This piece holds the motor of a robot joint and the rear bearing of its rotor. Datum: the joint face with the front plate, z = 0, with +z toward the gear.

- Stator: 58 mm outside, stack from z = −3 to −19, windings 3.5 mm longer at each end. It is bonded in.
- Front plate: a recess 61.5 mm across and 1 mm deep centres the housing.
- Twelve M3 cap screws on a 69 mm circle, the first at 15°, clamp the housing from behind. Their heads are 5.5 mm across.
- Rear bearing 15 × 21 × 4, front face at z = −23, with 0.5 mm of spring washer and shim behind it (18 to 20.8 mm across). Thrust 111 N rearward.
- Brake: 52 mm across, face at z = −26, bore 24.04 mm, four M2 screws on a 45 mm circle at 45°. Its disc turns from z = −28.9 back, and the disc's hub, 17.4 mm across, from −27.7.
- A 3.7 mm motor lead leaves at radius 21.5, at 90°.
- The joint slides into a 75 mm bore.
- 400 a year.

Every fit here shares one axis, so I turn the piece from 6061-T6, which also carries the stator's heat away. The bore is 58.04 mm, leaving 0.04 mm for the bond, and a step at z = −19 stops the stack.

The screw heads reach in to a radius of 31.75 mm. That limits the can to 61.5 mm outside, with a wall of 1.7 mm. Its front end runs on as a 0.9 mm spigot into the plate's recess. The flange is 3 mm thick and 74.7 mm across, so it slides freely into the bore.

The rear wall is 3 mm, but bearing, washer and shim need a pocket 4.5 mm deep. A 24 mm boss, 2.5 mm long, gives that depth and centres the brake as well. It leaves a 1 mm ledge behind the shim. At 111 N the ledge's shear is under 2 MPa. The lead's hole is 4.2 mm.

The model, in CadQuery:

```python
"""Motor housing, large. The joint face with the front plate, the brief's datum, lies at z = -17.5 here; +z is toward the gear, as in the brief."""

import math
import cadquery as cq

CLEAR = {2: 2.4, 2.5: 2.9, 3: 3.4, 4: 4.5, 5: 5.5}
SLIP = 0.04
BOND = 0.04
LEAD = 0.4  # lead-in chamfers and broken edges
HAT, PLATE, FLANGE, REAR_WALL, BOSS = 1.5, 3, 3, 3, 2.5  # along the axis: flexspline hat, front plate, housing flange, wall and boss
REAR_BEARING = (15, 21, 4)
WAVE_FITTED = 0.3
ROTOR_SHIM = 0.2  # under the spring washer behind the rear bearing, picked at assembly to set the washer's height
BOSS_D = 24
MOTOR_LEAD_ANGLE = 90

board_circle, lead_hole, lead_at = 45, 4.2, 21.5  # motor leads of 3 x 1 mm2 and 3 x 0.5 mm2
board_screw_d = 2

seat, ring = 75, 13
housing_screw, housing_circle = (3, 12), 69
stator, stack, winding, can = 58, 16, 3.5, 61.5

# stations along the axis
hat_back = -ring - HAT
plate_back = hat_back - PLATE
stack_front = plate_back + 0.5 - winding
stack_back = stack_front - stack
floor = stack_back - winding - 0.5
back = floor - REAR_WALL


def bevelled(points):
    """A closed outline; a third number on a point chamfers that corner."""
    out = []
    for before, here, after in zip([points[-1], *points], points, [*points[1:], points[0]]):
        for other in (before, after) if len(here) > 2 else (here,):
            share = here[2] / math.dist(here[:2], other[:2]) if len(here) > 2 else 0
            out.append((here[0] + (other[0] - here[0]) * share, here[1] + (other[1] - here[1]) * share))
    return out


_, outer, width = REAR_BEARING
lip, flange = floor - width - WAVE_FITTED - ROTOR_SHIM, plate_back - FLANGE

motor_housing_profile = [
    (9, back - BOSS),
    (BOSS_D / 2, back - BOSS, 0.3),
    (BOSS_D / 2, back),
    (can / 2, back, LEAD),
    (can / 2, flange),
    (seat / 2 - 0.15, flange),
    (seat / 2 - 0.15, plate_back),
    (can / 2 - SLIP / 2, plate_back),
    (can / 2 - SLIP / 2, plate_back + 0.9, 0.3),
    (stator / 2 + BOND / 2, plate_back + 0.9, 0.3),
    (stator / 2 + BOND / 2, stack_back),
    (stator / 2 - 0.8, stack_back),
    (stator / 2 - 0.8, floor),
    (outer / 2, floor, 0.3),
    (outer / 2, lip),
    (9, lip),
]

housing = (
    cq.Workplane("XZ")
    .polyline(bevelled(motor_housing_profile))
    .close()
    .revolve(360, (0, 0, 0), (0, 1, 0))
)

housing_screws = (
    cq.Workplane("XY", origin=(0, 0, flange))
    .polarArray(housing_circle / 2, 15, 360, 12)
    .circle(CLEAR[housing_screw[0]] / 2)
    .extrude(FLANGE)
)

board_screws = (
    cq.Workplane("XY", origin=(0, 0, back))
    .polarArray(board_circle / 2, 45, 360, 4)
    .circle(board_screw_d / 2)
    .extrude(REAR_WALL)
)

motor_lead = (
    cq.Workplane("XY", origin=(0, 0, back))
    .polarArray(lead_at, MOTOR_LEAD_ANGLE, 360, 1)
    .circle(lead_hole / 2)
    .extrude(REAR_WALL)
)

result = housing.cut(housing_screws).cut(board_screws).cut(motor_lead)
```
